- Sits on each end of a servo motor's stator stack and keeps the coils off the steel, the rotor and the housing. Heights are from the stack's end.
- Stack: twelve teeth 11 wide, bore 74, outside 122; six 3 mm holes on a 113 circle.
- Slot papers, 0.25 thick, stand 2.5 out of the slots and must not be crushed by the wire.
- Coils of 0.9 mm wire are wound tight over it. They build up 3.9 high at 40.5 from the axis and 6.4 at 52.
- Connecting wires lie above it from 14 up.
- Hot windings on a 310 V supply, varnished after winding.
- 20,000 a year, two per motor.

The wire pulls hard on this part while it is wound and the coils heat it afterwards, so it is moulded in flame-retardant PA6 with 30% glass.

A 2 mm plate repeats the stack's slots, and the papers pass through it. On each tooth stands a saddle 4.8 high with edges rounded to R2. The rounding starts at 2.8, just above the papers' ends, so that the wire bends on plastic and not on paper edges. The tooth's own width is not enough for that: the papers stand 0.25 outside it on each side, and on a saddle 11 wide, rounded from 2.5 up, the taut wire turns by arccos(2 / 2.25) = 27 degrees on their edges. Along the slots the saddles are therefore 11 + 2 x 0.25 = 11.5 wide from 2.8 up, and overhang the papers with 0.3 of room at each end of the stack. The mould's half on the stack's side reaches through the slots and shapes the overhangs from below. The two halves meet at the overhangs' lower edges, which must be free of flash, since the wire lies against them. The saddles are hollowed from below to keep about 2 mm of wall at top and sides; their ends, which carry the guards, stay about 3.5 thick at the tooth tip and 4.5 outside, and may sink a little.

The tallest coil reaches 4.8 + 6.4 = 11.2. Guards 12 high, one at each tooth tip and a ring outside, therefore hold it away from rotor and housing and still clear the connecting wires.

Six 2.6 mm pegs have 0.4 of play in their holes, which takes up moulding shrinkage. The papers do the centring.

The part in FreeCAD (millimetres):

```python
"""End insulator. The liners pass through it."""

import math
import FreeCAD as App
import Part
from FreeCAD import Vector

STATOR_D = 122
STATOR_BORE = 74
TEETH, TOOTH_W, SHOE_AT, YOKE_AT = 12, 11, 39.8, 52.5
MOUTH_W, MOUTH_AT, SLOT_R = 3, 38.5, 1
PEG_CIRCLE = 113
PEGS = 6
PEG_D, PEG_L = 2.6, 2.5  # the pegs have room in the stack's 3 mm holes for the moulding's shrinkage
LINER_T, LINER_PROUD, LINER_ROOM = 0.25, 2.5, 0.3  # the room is between the liners' ends and the saddles' overhang
INSULATOR_T = 2
GUARD_H = 10
SADDLE_R = 2  # the wire bends over a rounded saddle on each tooth, which overhangs the liners' edges
OVERHANG_AT = LINER_PROUD + LINER_ROOM
SADDLE_H = OVERHANG_AT + SADDLE_R
Z = Vector(0, 0, 1)


def turned(point, degrees):
    """A point of the XY plane, turned about the origin."""
    c, s = math.cos(math.radians(degrees)), math.sin(math.radians(degrees))
    return (point[0] * c - point[1] * s, point[0] * s + point[1] * c)


def around(shape, count, start_angle=0):
    """Copies of a shape, evenly spaced about Z."""
    return [shape.rotated(Vector(0, 0, 0), Z, start_angle + i * 360 / count) for i in range(count)]


def rounded_rectangle(center, length, width, radius):
    """A closed wire, parallel to the XY plane."""
    arcs = []
    for sx, sy, angle in [(1, 1, 0), (-1, 1, 90), (-1, -1, 180), (1, -1, 270)]:
        corner = center + Vector(sx * (length / 2 - radius), sy * (width / 2 - radius), 0)
        arcs.append(Part.makeCircle(radius, corner, Z, angle, angle + 90))
    edges = []
    for arc, following in zip(arcs, arcs[1:] + arcs[:1]):
        start = arc.valueAt(arc.LastParameter)
        end = following.valueAt(following.FirstParameter)
        edges += [arc, Part.makeLine(start, end)]
    return Part.Wire(edges)


def tapered_block(center, length, width, radius, height, taper):
    """A rounded block that narrows upwards by the taper's angle on each side."""
    inset = height * math.tan(math.radians(taper))
    bottom = rounded_rectangle(center, length, width, radius)
    top = rounded_rectangle(center + Vector(0, 0, height), length - 2 * inset, width - 2 * inset, radius - inset)
    return Part.makeLoft([bottom, top], True, True)


def slot_outline():
    """One winding slot about the x axis, from inside the bore."""
    flank = [turned((u, -TOOTH_W / 2), 180 / TEETH) for u in (SHOE_AT, YOKE_AT)]
    half = [(STATOR_BORE / 2 - 2, MOUTH_W / 2), (MOUTH_AT, MOUTH_W / 2), *flank]
    return [*[(x, -y) for x, y in half], (YOKE_AT / math.cos(math.pi / TEETH), 0), *reversed(half)]


def slot_cutter(height):
    points = [Vector(x, y, 0) for x, y in slot_outline()]
    slot = Part.Face(Part.makePolygon(points + points[:1])).extrude(Vector(0, 0, height))
    widest = max(p.y for p in points)
    corners = [e for e in slot.Edges if abs(e.CenterOfMass.y) > widest - 0.01]
    return slot.makeFillet(SLOT_R, corners)


def saddle_pockets():
    """What the mould takes out of the end insulator's saddles, from the stack's side."""
    pocket = tapered_block(
        Vector((SHOE_AT + YOKE_AT) / 2 + 1, 0, 0),
        YOKE_AT - SHOE_AT - 1, TOOTH_W - 2 * INSULATOR_T, 1,
        SADDLE_H - INSULATOR_T, 2)
    return around(pocket, TEETH)


inner = STATOR_BORE / 2 + 0.5
saddle_w = TOOTH_W + 2 * LINER_T
saddle = Part.makeBox(PEG_CIRCLE / 2 - inner - 1.8, saddle_w, SADDLE_H, Vector(inner + 1.3, -saddle_w / 2, 0))
saddle = saddle.makeFillet(SADDLE_R, [
    e for e in saddle.Edges
    if e.CenterOfMass.z > SADDLE_H - 0.01 and abs(e.CenterOfMass.y) > saddle_w / 2 - 0.01])

plate = Part.makeCylinder(STATOR_D / 2 - 1, INSULATOR_T).cut(Part.makeCylinder(inner, INSULATOR_T))
# the seam of the bore lies in a slot's mouth
plate = plate.rotated(Vector(0, 0, 0), Z, 180 / TEETH)
insulator = plate.fuse(around(saddle, TEETH)).removeSplitter()
# the slots go through the plate and on up to the saddles' overhang, which covers the liners
insulator = insulator.cut(around(slot_cutter(OVERHANG_AT), TEETH, 180 / TEETH))
insulator = insulator.cut(saddle_pockets())

# guards that keep the coil ends off rotor and housing
tooth_guard = tapered_block(Vector(inner + 1.3, 0, INSULATOR_T), 1.8, TOOTH_W - 0.4, 0.6, GUARD_H, 1)
guard = PEG_CIRCLE / 2
section = Part.makePolygon([
    Vector(guard - 1, 0, INSULATOR_T),
    Vector(guard + 1, 0, INSULATOR_T),
    Vector(guard + 0.8, 0, INSULATOR_T + GUARD_H),
    Vector(guard - 0.8, 0, INSULATOR_T + GUARD_H),
    Vector(guard - 1, 0, INSULATOR_T),
])
ring_guard = Part.Face(section).revolve(Vector(0, 0, 0), Z, 360)
peg = Part.makeCone(PEG_D / 2 - 0.1, PEG_D / 2, PEG_L, Vector(PEG_CIRCLE / 2, 0, -PEG_L))

insulator = insulator.fuse(around(tooth_guard, TEETH)).removeSplitter()
insulator = insulator.fuse([ring_guard] + around(peg, PEGS)).removeSplitter()

result = insulator
Part.show(result)
```
